Anyone must be able to stop a robotic mower by hitting this button with a flat hand, on either end, with up to about 200 N. It moves 3 mm straight down into two wells in the panel, 58 mm apart. Measured from its underside datum, where a magnet yoke is screwed on with two 3.5 mm thread-forming screws, the wells' floors lie 8 mm up and their rims 21 mm up. The wells are 15.15 mm wide at the floor; below them, bores of 7.95 mm lead to the yoke, each with an O-ring for a 7.7 mm stem. A return spring, 12 mm outside, stands in each well and is 15.5 mm long at rest. The panel's face lies 18.3 mm up at the wells' line and rises forward by 4°. Round the wells' line there is room for 24 mm ahead, 24 mm behind and 51 mm to each side, since the floating body round the panel can shift by 10 mm. It lives in sun and rain; 40,000 a year.

A flat hand wants a wide target, so the button is about 38 x 89 mm and fills most of the room. Its upper edge is rounded by 2.5 mm. Red ASA keeps its colour in the sun.

Two stems reach down to the yoke. They are 7.6 mm thick at the tip and widen upward as the mould needs. Each is cored 2.8 mm for its screw.

A press on one end tries to tilt the button. Round each stem I therefore add a sleeve of 15.1 mm, which runs in the well and leaves 12.4 mm inside for the spring. It stands 4 mm deep in the well at rest and 7 mm when pressed.

The top is 3 mm thick, and its underside lies 24 mm above the datum. After 3 mm it lands on the rims, so a 200 N blow, even on one end, goes into the panel at about 2 MPa and not into yoke or screws.

CAD program (build123d, mm):

```python
"""Stop button. Its origin is under its top's middle, on the ends of the stems. A sleeve round each spring guides it in its well."""

import math
from build123d import *

COVER = 3  # covers
PILOT = {2.2: 1.7, 2.9: 2.3, 3.5: 2.8, 4.2: 3.3}  # cored holes for thread-forming screws
CONSOLE = Pos(-188, 0, 227) * Rot(0, -4, 0)
STOP_X, STOP_Z, STOP_TRAVEL = -155, 238, 3
STOP_STEM = 29
STOP = [(19, 46, 6), (-17, 39, 7), (-19, 0, 200)]
YOKE_Z = 211


def tan(degrees):
    return math.tan(math.radians(degrees))


def whole(half):
    """A symmetric outline from its left half."""
    return [*half, *((p[0], -p[1], *p[2:]) for p in half[::-1] if p[1])]


def outline(points, grow=0.0):
    """A closed wire through (x, y, corner radius), anticlockwise, moved outward by grow."""
    corners = []
    for a, p, b in zip([points[-1], *points], points, [*points[1:], points[0]]):
        u, v = (Vector(*p[:2]) - Vector(*a[:2])).normalized(), (Vector(*b[:2]) - Vector(*p[:2])).normalized()
        turn = math.atan2(u.cross(v).Z, u.dot(v))
        tip = Vector(*p[:2]) + Vector(u.Y + v.Y, -u.X - v.X) * (grow / (1 + u.dot(v)))
        if len(p) > 2 and p[2]:
            r = max(p[2] + grow * math.copysign(1, turn), 0.3)
            cut = r * abs(math.tan(turn / 2))
            corners.append((tip - u * cut, tip + (v - u).normalized() * (r / math.cos(turn / 2) - r), tip + v * cut))
        else:
            corners.append((tip,))
    edges = []
    for here, then in zip(corners, [*corners[1:], corners[0]]):
        edges += [Edge.make_three_point_arc(*here)] if len(here) > 1 else []
        edges.append(Edge.make_line(here[-1], then[0]))
    return Wire(edges)


def prism(points, z0, z1, draft=0.0, grow=0.0, on=Plane.XY):
    """The outline, grown, extruded from z0 to z1; it narrows toward z1 by draft."""
    start = Pos(0, 0, z0) * outline(points, grow)
    if draft:
        return on.location * Solid.make_loft([start, Pos(0, 0, z1) * outline(points, grow - abs(z1 - z0) * tan(draft))], ruled=True)
    return on.location * Solid.extrude(Face(start), (0, 0, z1 - z0))


def turned(profile):
    """The profile (radius, z, and a corner radius where it has one), turned about Z."""
    wire = Plane.XZ.location * outline(profile) if any(p[2:] for p in profile) else Wire.make_polygon([(r, 0, z) for r, z in profile])
    return Solid.revolve(Face(wire), 360, Axis.Z)


def peg(x, y, z0, z1, d, draft=0.6):
    """A round boss or cored hole, d across at z0, narrowing toward z1."""
    long, axis = abs(z1 - z0), Plane((x, y, z0), (1, 0, 0), (0, 0, z1 - z0))
    return Solid.make_cone(d / 2, d / 2 - long * tan(draft), long, axis) if draft else Solid.make_cylinder(d / 2, long, axis)


def bore(x, y, mouth, floor, d, draft=0.0, lead=0.4):
    """A hole with a lead-in at its mouth."""
    return Pos(x, y) * turned([(0, mouth), (d / 2 + lead, mouth), (d / 2, mouth + math.copysign(lead, floor - mouth)), (d / 2 - abs(floor - mouth) * tan(draft), floor), (0, floor)])


def pilot(x, y, mouth, floor, screw):
    return bore(x, y, mouth, floor, PILOT[screw], 0.55)


def console_z(x):
    return CONSOLE.position.Z - (x - CONSOLE.position.X) * tan(CONSOLE.orientation.Y)


STOP_SKIRT = console_z(STOP_X + STOP[0][0]) + STOP_TRAVEL + 0.4 - YOKE_Z

top = STOP_Z - YOKE_Z
with BuildPart() as button:
    add(prism(whole(STOP), STOP_SKIRT, top, 5))
    fillet(button.edges().group_by(Axis.Z)[-1], 2.5)
    add(prism(whole(STOP), STOP_SKIRT, top - COVER, 5, grow=-2.2), mode=Mode.SUBTRACT)
    add([peg(0, y, top - 1, top - 10, 15.1) - peg(0, y, top - 1, top - 10, 12.4, -0.6) for y in (STOP_STEM, -STOP_STEM)])
    add([peg(0, y, 0, top - 1, 7.6, -0.55) for y in (STOP_STEM, -STOP_STEM)])
    add([pilot(0, y, 0, top - COVER, 3.5) for y in (STOP_STEM, -STOP_STEM)], mode=Mode.SUBTRACT)

result = button.part
```
